We need the upper clamp plate for a drone's six arms, which is also the floor for its electronics. Measure in mm from the centre, x to the drone's left and y to its rear; the arms lie every 60° from 0°, 32 wide.

M3 bolts go down through it into each arm at 55, 64, 73 and 113 out, and at 140 out, 11 to each side. More M3 bolts pass at R 93, midway between arms, and at R 93 on 0° and 180°. From below, M3 screws hold a board stack on a 30.5 square and a speed controller at (59, -23) and (81, -23) from each arm. Two M2 screws hold a transmitter at (59, 31) and (79, 31).

Posts and brackets pass outside it, from 102 out, on the sides at 30°, 90°, 150° and 270°. An arm at full thrust pushes this plate up with 187 N at the bolts 140 out. The electronics above need air from below. Yearly need: 300.

Clamping and carrying both want a stiff flat sheet, so this is 3 mm carbon-epoxy plate, routed and drilled. The plate conducts, so the controllers need insulating pads under them.

The neighbours outside set the hexagon: 98.5 mm from centre to side clears the nearest bracket by 3.5 mm. The bolts at R 93 still have 3.9 mm of edge. Over each arm a lobe reaches 148 mm, to hold the arm down past its outermost bolts at 140 mm. Its tip is 33 mm wide, just covering the arm. A 15 mm radius at each lobe's foot avoids a sharp corner where the arm's push comes in.

All M3 holes are 3.2 mm and the transmitter's two are 2.2 mm. Nothing is threaded, since every screw passes through.

For air there is a 24 mm hole under the board stack, which leaves 8 mm to the stack's screw holes, and six 14 mm holes at R 50 between the arms.

The part in FreeCAD (millimetres):

```python
"""Middle plate."""

import math
import FreeCAD as App
import Part
from FreeCAD import Vector

ARMS = 6
SECTOR = 360 / ARMS
PLATE_T = 3
MIDDLE_OUTLINE = (98.5, 97, 148, 16.5, 15)
M2_CLEAR = 2.2
M3_CLEAR = 3.2
ROOT_BOLTS = [(140, 11), (140, -11), (113, 0), (73, 0), (64, 0), (55, 0)]
SPACER_R = 93
SHORT_STANDOFF_R, SHORT_STANDOFF_ARMS = 93, (0, 3)
STACK_VENT_D = 24
FLOOR_VENT_D, FLOOR_VENT_R = 14, 50  # between the arms, for air from below
STACK_PITCH = 30.5  # standard M3 board stack
ESC_AT = (70, -16)
ESC_SCREWS = [(-11, -7), (11, -7)]
VTX_AT = (69, 21)
VTX_HOLES = 20
VTX_SCREWS = [(x * VTX_HOLES / 2, VTX_HOLES / 2) for x in (-1, 1)]


def turned(points, angle):
    """Points of the plan, turned about the centre."""
    c, s = math.cos(math.radians(angle)), math.sin(math.radians(angle))
    return [(x * c - y * s, x * s + y * c) for x, y in points]


def round_the_frame(points, start=0):
    return [p for k in range(ARMS) for p in turned(points, start + SECTOR * k)]


def square(pitch_x, pitch_y=None):
    return [(x * pitch_x / 2, y * (pitch_y or pitch_x) / 2) for x in (-1, 1) for y in (-1, 1)]


def shifted(points, by):
    return [(x + by[0], y + by[1]) for x, y in points]


ROOT_HOLES = round_the_frame(ROOT_BOLTS)
SPACER_HOLES = round_the_frame([(SPACER_R, 0)], SECTOR / 2)
SHORT_STANDOFF_HOLES = [turned([(SHORT_STANDOFF_R, 0)], SECTOR * k)[0] for k in SHORT_STANDOFF_ARMS]
ESC_HOLES = round_the_frame(shifted(ESC_SCREWS, ESC_AT))
VTX_PLATE_HOLES = shifted(VTX_SCREWS, VTX_AT)
STACK_HOLES = square(STACK_PITCH)
FLOOR_VENTS = round_the_frame([(FLOOR_VENT_R, 0)], SECTOR / 2)


def holes(points, diameter):
    """Cylinders along z that cut through holes in the plate."""
    return [Part.makeCylinder(diameter / 2, PLATE_T + 2, Vector(x, y, -1)) for x, y in points]


def plate_blank(apothem, lobe_start, lobe_end, lobe_half, blend):
    """A hexagon with a lobe over each arm."""
    half = (apothem - lobe_start * math.cos(math.radians(SECTOR / 2))) / math.sin(math.radians(SECTOR / 2))
    corners = round_the_frame([(lobe_start, -half), (lobe_end, -lobe_half), (lobe_end, lobe_half), (lobe_start, half)])
    points = [Vector(x, y, 0) for x, y in corners]
    blank = Part.Face(Part.makePolygon(points + points[:1])).extrude(Vector(0, 0, PLATE_T))
    feet = [
        e for e in blank.Edges
        if e.BoundBox.ZLength > PLATE_T / 2 and math.hypot(e.CenterOfMass.x, e.CenterOfMass.y) < lobe_end
    ]
    return blank.makeFillet(blend, feet)


plate = plate_blank(*MIDDLE_OUTLINE)
plate = plate.cut(
    holes(ROOT_HOLES + SPACER_HOLES + SHORT_STANDOFF_HOLES + STACK_HOLES + ESC_HOLES, M3_CLEAR)
    + holes(VTX_PLATE_HOLES, M2_CLEAR)
    + holes([(0, 0)], STACK_VENT_D)
    + holes(FLOOR_VENTS, FLOOR_VENT_D)
)

result = plate
Part.show(result)
```
